Under the bed of a machine vise, a turning screw has to push the sliding jaw above. This part joins the two.

- Datum: top of the bed's deck, which is 12 mm thick.
- Slot through the deck: 16 mm wide, long enough for 155 mm of travel.
- Screw: Tr16x4 left-hand, steel, axis 37.5 mm below the datum, parallel to the slot.
- Under the deck there is a milled track 32 mm wide. The machine's base lies 71.5 mm below the datum.
- The jaw sits on the deck and is held from above by one M8 screw. It must slide freely once that is tight.
- Push along the slot: up to 2,400 N. The jaw also tries to tip and lift.
- Turned by hand many times a day, with chips and little oil.
- 1,200 a year.

Cast iron runs well on a steel screw with little oil, so the nut is milled from continuous-cast iron bar and threaded on the lathe.

It is 40 mm long, which gives ten turns of thread. At about 88 mm² a turn, the pressure is 2,400 / 880 = 2.7 MPa. The body is 28 mm wide, leaving 6 mm of iron beside and below the thread and 2 mm of room on each side in the track.

A tongue 15.9 mm wide rises through the slot and guides the nut. It ends 0.1 mm above the deck, so the jaw's screw clamps jaw to nut and not to the bed. The shoulders lie 0.15 mm under the deck and catch it when the jaw tries to lift. Together that is 0.25 mm of play.

The M8 hole is tapped 16 mm deep from the top and ends well above the screw's thread.

The model, in OpenSCAD:

```openscad
// Vise nut. z = 0 is the machine's base, 71.5 mm below the top of the deck; x runs along the slot.

$fn = 96;

BED_H = 71.5;
BED_DECK = 12;
SCREW_Z = 34;
SCREW_D = 16;
SLOT_W = 16;
NUT_L = 40;
NUT_W = 28;
NUT_Z = [SCREW_Z - 14, BED_H - BED_DECK - 0.15, BED_H + 0.1];  // underside, shoulder and tongue
JAW_D = 8;
JAW_DEPTH = 16;
JAW_PITCH = 1.25;  // metric coarse

// The drill that comes first: its diameter and its depth to the shoulder.
pilot_d = round((JAW_D - JAW_PITCH) * 10) / 10;
pilot_depth = JAW_DEPTH + 1.5 * JAW_PITCH + 0.2;
tip = pilot_d / 2 / tan(140 / 2);

eps = 0.01;

module body() {
    translate([-NUT_L / 2, -NUT_W / 2, NUT_Z[0]])
        cube([NUT_L, NUT_W, NUT_Z[1] - NUT_Z[0]]);
}

module tongue() {
    width = SLOT_W - 0.1;
    translate([-NUT_L / 2, -width / 2, NUT_Z[1] - eps])
        cube([NUT_L, width, NUT_Z[2] - NUT_Z[1] + eps]);
}

module screw() {
    translate([0, 0, SCREW_Z])
        rotate([0, 90, 0])
            cylinder(h = 2 * NUT_L, d = SCREW_D, center = true);
}

module jaw() {
    translate([0, 0, NUT_Z[2]])
        rotate_extrude()
            polygon([
                [0, 1],
                [JAW_D / 2, 1],
                [JAW_D / 2, -JAW_DEPTH],
                [pilot_d / 2, -JAW_DEPTH],
                [pilot_d / 2, -pilot_depth],
                [0, -pilot_depth - tip],
            ]);
}

difference() {
    union() {
        body();
        tongue();
    }
    screw();
    jaw();
}
```
